In a 96-channel syringe head, each glass barrel stands over a steel needle. Design the seal that closes the barrel's lower end round that needle.

Take the top face of the needle's hub as zero, upwards positive. The needle is 0.8 mm in diameter and ends at +4.0. The barrel is 5.0 mm outside with a 3.00 mm bore, and its lower end is held at +0.6. Its mouth opens to 3.5 mm, tapering to the bore over 0.9 mm. The plunger is pushed down to +4.34 and may sink to +4.24, and liquid trapped below it should be as little as possible.

Pressure reaches 3 bar. The barrel is pressed down with about 10 N. For service, the seal leaves with the barrel through a 5.2 mm hole. It touches samples in water, ethanol and acetonitrile. Yearly need: 28,800.

Acetonitrile and a press fit on both glass and steel point to PTFE, turned, drilled and parted from rod.

The bore is 0.75 mm, so it grips the 0.8 mm needle with 0.05 of interference. Outside, only a short land seals: 3.03 mm in diameter and 0.5 long, 0.03 over the barrel's bore. Below it the body is relieved to 2.9 mm, so the barrel pushes on easily. The land starts at +3.1, well past the barrel's tapered mouth, which ends at +1.5.

A flange 5.0 mm across and 0.6 thick carries the barrel's end and still passes the 5.2 mm hole. The glass bears on a ring from 3.5 to 5 mm, about 10 mm², so 10 N gives 1 MPa, a modest load for a plastic that creeps.

The top narrows to 2.73 mm to enter the barrel and ends flush with the needle at +4.0. The gap left under the plunger is at most 0.34 x 7.07 = 2.4 µL, plus a little round the taper.

CAD program (build123d, mm):

```python
"""Static seal."""

from build123d import *

BORE = 3
BARREL_D = 5
SEAL_R, SEAL_NECK, SEAL_BORE, SEAL_L, SEAL_FLANGE, SEAL_LAND = (BORE + 0.03) / 2, 1.45, 0.75, 4, 0.6, (3.1, 3.6)
SEAL_PROFILE = [(BARREL_D / 2, 0), (BARREL_D / 2, SEAL_FLANGE), (SEAL_NECK, SEAL_FLANGE), (SEAL_NECK, SEAL_LAND[0]),
                (SEAL_R, SEAL_LAND[0]), (SEAL_R, SEAL_LAND[1]), (SEAL_R - 0.15, SEAL_L)]


def turned(profile, bore=0):
    """Revolves (radius, z) points about z."""
    with BuildSketch(Plane.XZ) as half:
        Polygon((bore / 2, profile[0][1]), *profile, (bore / 2, profile[-1][1]), align=None)
    revolve(half.sketch, Axis.Z)


with BuildPart() as seal:
    turned(SEAL_PROFILE, SEAL_BORE)

result = seal.part
```
